Inside the machine's column, a plate with all the switchgear hangs on the front wall. It weighs about 10 kg complete and is held at four points, 280 mm apart across and 790 mm apart in height. I need the piece that carries it at each point.

Take the wall's inner face as datum. The plate's back must lie 20.06 mm from it. The plate is 1.9 mm thick with 7 mm holes, and an M6 × 12 screw comes through each from the front, driven by a fitter who reaches in through the rear door. The wall is 3 mm stainless 304. Its outside is hosed daily, so nothing may pierce it. Yearly need: 1200.

Since the wall may not be pierced, the post is welded to its inner face, and 304 bar suits that weld. Each post carries about 25 N at 20 mm, or 500 N·mm. On a 15.875 mm bar that is about 1.3 MPa, so strength doesn't set the diameter. The broad end does: it gives the weld a long seam and the plate a flat seat round its 7 mm hole.

The thread is M6, 12 mm deep. The screw uses 10 mm of it after passing the plate. The tap drill's point stops about 3.5 mm short of the welded end, so the wall stays whole.

It is a plain turned part: tapped on the bar, parted off, then faced to 20.06 mm so that all four posts seat the plate flat. Both ends have a 0.5 mm chamfer.

CAD program (build123d, mm):

```python
"""Plate post. Carries the mounting plate off the front wall"""

from itertools import pairwise
from build123d import *

Z = Vector(0, 0, 1)
PANEL = 1.9
SHEET = 3.04
PITCH = {3: 0.5, 4: 0.7, 5: 0.8, 6: 1, 8: 1.25, 10: 1.5, 16: 2}
DRILL_POINT, TAP_RUN = 0.3, 3  # a drill's cone in diameters; the hole beyond a thread in pitches
FRONT_X = 300
MOUNT_X = 325
SPACER_D, END_THREAD = 15.875, 12
ROD_D = 12.7


def at(point, way, x_dir=None):
    """The place at a point whose z axis runs along way."""
    return Plane(origin=point, x_dir=x_dir, z_dir=way).location


def outline(plane, corners):
    """A closed sketch through corners (u, v) or (u, v, radius)."""
    points = [corner[:2] for corner in corners]
    if sum(a[0] * b[1] - a[1] * b[0] for a, b in pairwise(points + points[:1])) < 0:
        points.reverse()
    with BuildSketch(plane) as sketch:
        Polygon(*points, align=None)
        for u, v, *radius in corners:
            if radius:
                fillet(sketch.vertices().sort_by_distance((u, v, 0))[0], radius[0])
    return sketch.sketch


def turned(profile, mode=Mode.ADD):
    """Revolves a profile of (radius, z) about z."""
    revolve(outline(Plane.XZ, profile), Axis.Z, mode=mode)


def rod_profile(length, diameter=ROD_D):
    """The profile of a bar with both ends chamfered."""
    r = diameter / 2
    return [(r - 0.5, 0), (r, 0.5), (r, length - 0.5), (r - 0.5, length), (0, length)]


def drill(points, face_way, diameter, depth):
    """Holes into the face that looks along face_way."""
    with Locations(*(at(point, face_way) for point in points)):
        Cylinder(diameter / 2, depth, align=(Align.CENTER, Align.CENTER, Align.MAX), mode=Mode.SUBTRACT)


def blind(points, face_way, diameter, depth):
    """Holes that end in the drill's point."""
    drill(points, face_way, diameter, depth)
    with Locations(*(at(Vector(point) - face_way * depth, -face_way) for point in points)):
        Cone(diameter / 2, 0, DRILL_POINT * diameter, align=(Align.CENTER, Align.CENTER, Align.MIN), mode=Mode.SUBTRACT)


def core(size):
    """The tap drill of a coarse thread."""
    return round(size - PITCH[size], 1)


def tap(points, face_way, size, depth):
    """Blind tapped holes, drilled deeper than the thread."""
    drill(points, face_way, size, depth)
    blind(points, face_way, core(size), depth + TAP_RUN * PITCH[size])


length = MOUNT_X - PANEL - FRONT_X - SHEET
with BuildPart() as post:
    turned([(0, 0), *rod_profile(length, SPACER_D)])
    tap([(0, 0, length)], Z, 6, END_THREAD)

result = post.part
```
